Design the piece that joins a robot's two part-swapping grippers to its tool adapter.

Datum: centre of the adapter's face, z outward. The adapter is 68 mm across, with M6 threads at (±6.5, ±27) and 5 mm pins at (±26, 0). The grippers' faces centre on x = ±32.3, z = 42.4 and look 55° away from z. Each gripper is 78 mm across, with three M5 screws on a 60 mm circle (one square to the pins, toward -y) and two 5 mm pins on 50. Seen from outside, the pins' line is turned from the slope by 14° clockwise at +x and 22° anticlockwise at -x.

Also attached: a hose tab beside the adapter, M5 at (-43, 0) and (-43, -42); a sensor plate on the +y end, M3 at (x, z) = (-30, 4), (44, 4), (-22, 50); inside, a 46 x 16 x 14 distributor, with two M3 threads in its underside, 34 mm apart along its length.

Each gripper with its part is under 3 kg, thrown at 3 g. Coolant. 400 a year.

Two sloping faces on a flat foot have the same section all along y, so this is a hollow extrusion in 6063-T6, sawn to 100 mm, drilled, tapped and painted. A year takes 40 m of it.

The foot is 110 mm wide. From 10 mm above it, 79 mm slopes rise at 55° to a narrow top; each just holds a 78 mm gripper. The closed section is stiff, and its hollow shelters the distributor, screwed to the foot at y = -41.

Walls are 8 mm, which gives the grippers' M5 screws ten turns of thread and their pins 5 mm of reamed hole. The sensor plate's M3 threads go into the sawn end of the wall itself.

The M6 screws to the adapter sit inside the hollow. Four 11 mm holes through the top let their 10 mm heads and the key pass. The foot also has 5 mm holes for the adapter's pins, the hose tab's threads and two spare 5 mm holes.

The part in FreeCAD (millimetres):

```python
"""Gripper bracket."""

import math
import FreeCAD as App
import Part
from FreeCAD import Vector


def ring(circle, count, start=0.0, centre=(0, 0)):
    return [polar(circle / 2, start + 360 * k / count, centre) for k in range(count)]


def polar(radius, angle, centre=(0, 0)):
    return centre[0] + radius * math.cos(math.radians(angle)), centre[1] + radius * math.sin(math.radians(angle))


def paired(points):
    """The points and their mirror images about the first axis."""
    return [(x, side * y) for x, y in points for side in (1, -1)]


PRESS = 0.02  # interference of dowels
PITCH = {3: 0.5, 4: 0.7, 5: 0.8, 6: 1.0, 10: 1.5, 25: 1.5}
CLEAR = {3: 3.4, 4: 4.5, 5: 5.5, 6: 6.6, 10: 11}
DOWEL, DOWEL_LENGTH = 5, 10
ADAPTER_SCREWS = paired([(6.5, 27), (-6.5, 27)])
BRACKET_DOWELS, GRIPPER_DOWELS = ring(52, 2), ring(50, 2, 90)
BRACKET_HOLES = [(-36, 45), (-13, 45)]
BRACKET_HALF, BRACKET_WIDTH, BRACKET_WALL, BRACKET_HEEL, BRACKET_SLOPE = 55, 100, 8, 10, 79
GRIPPER_ANGLE = 55  # between each gripper's axis and z
GRIPPER_CIRCLE = 60
GRIPPER_TURN = {-1: 22, 1: 14}
HOSE_TAB_SCREWS = [(-43, 0), (-43, -42)]
DISTRIBUTOR_AT = (11, -41)
DISTRIBUTOR_SCREWS = ring(34, 2, centre=DISTRIBUTOR_AT)
SIDE_SCREWS = [(-30, 4), (44, 4), (-22, 50)]  # (x, z) in the +y end of the bracket

XY = App.Placement()
XZ = App.Placement(Vector(0, 0, 0), App.Rotation(Vector(1, 0, 0), 90))


def prism(half):
    """A symmetrical (x, z) outline, given by its +x half, over the width of the bracket."""
    corners = [*half, *[(-x, z) for x, z in half[::-1]]]
    points = [Vector(x, BRACKET_WIDTH / 2, z) for x, z in corners]
    face = Part.Face(Part.makePolygon(points + points[:1]))
    return face.extrude(Vector(0, -BRACKET_WIDTH, 0))


def cutters(kind, d, at, top, bottom, plane=XY):
    """What a machined feature takes away."""
    depth = abs(top - bottom)
    way = plane.Rotation.multVec(Vector(0, 0, 1 if bottom > top else -1))
    tools = []
    for x, y in at:
        start = plane.multVec(Vector(x, y, top))
        tool = Part.makeCylinder(d / 2, depth, start, way)
        if kind in ("blind", "ream"):
            core, run_out = pilot_hole(kind, d)
            pilot = Part.makeCylinder(core / 2, run_out, start + way * depth, way)
            point = Part.makeCone(core / 2, 0, core / 2 * math.tan(math.radians(20)), start + way * (depth + run_out), way)
            tool = tool.multiFuse([pilot, point])
        tools.append(tool)
    return tools


def pilot_hole(kind, d):
    """The drill under a tap or reamer, and how much deeper it goes."""
    return (round(d - 0.2, 1), 1) if kind == "ream" else (round(d - PITCH[d], 2), 2 * PITCH[d])


def bracket_blank():
    nose = polar(BRACKET_SLOPE, 180 - GRIPPER_ANGLE, (BRACKET_HALF, BRACKET_HEEL))
    outside = prism([(BRACKET_HALF, 0), (BRACKET_HALF, BRACKET_HEEL), nose])
    # The inner faces of the slopes run straight down to the floor
    angle = math.radians(GRIPPER_ANGLE)
    inside = prism([(BRACKET_HALF - (z - BRACKET_HEEL) / math.tan(angle) - BRACKET_WALL / math.sin(angle), z)
                    for z in (BRACKET_WALL, nose[1] - BRACKET_WALL)])
    return outside.cut(inside)


def gripper_seat(side):
    """side: 1 for the gripper at +x, -1 for the one at -x."""
    x, z = polar(BRACKET_SLOPE / 2, 180 - GRIPPER_ANGLE, (BRACKET_HALF, BRACKET_HEEL))
    tilt = App.Rotation(Vector(0, 1, 0), side * GRIPPER_ANGLE)
    turn = App.Rotation(Vector(0, 0, 1), 90 - side * GRIPPER_TURN[side])
    return App.Placement(Vector(side * x, 0, z), tilt * turn)


GRIPPER_SCREWS = ring(GRIPPER_CIRCLE, 3, 60)
BRACKET_TOP = BRACKET_HEEL + BRACKET_SLOPE * math.sin(math.radians(GRIPPER_ANGLE))

cuts = [
    # adapter screw holes
    *cutters("drill", CLEAR[6], ADAPTER_SCREWS, 0, BRACKET_WALL + 1),
    # dowel holes
    *cutters("ream", DOWEL, BRACKET_DOWELS, 0, BRACKET_WALL + 1),
    # distributor screw holes
    *cutters("drill", CLEAR[3], DISTRIBUTOR_SCREWS, 0, BRACKET_WALL + 1),
    # spare holes
    *cutters("drill", 5, BRACKET_HOLES, 0, BRACKET_WALL + 1),
    # driver holes
    *cutters("drill", 11, ADAPTER_SCREWS, BRACKET_TOP, BRACKET_TOP - 20),
    # hose tab threads
    *cutters("blind", 5, HOSE_TAB_SCREWS, 0, 9.5),
    # sensor plate threads
    *cutters("blind", 3, SIDE_SCREWS, -BRACKET_WIDTH / 2, 8 - BRACKET_WIDTH / 2, XZ),
]
for side in (1, -1):
    seat = gripper_seat(side)
    # gripper threads
    cuts += cutters("tap", 5, GRIPPER_SCREWS, 0, -(BRACKET_WALL + 0.5), seat)
    # gripper dowels
    cuts += cutters("ream", DOWEL - PRESS, GRIPPER_DOWELS, 0, -DOWEL_LENGTH / 2, seat)

piece = bracket_blank()
for cut in cuts:
    piece = piece.cut(cut)

result = piece.removeSplitter()
Part.show(result)
```
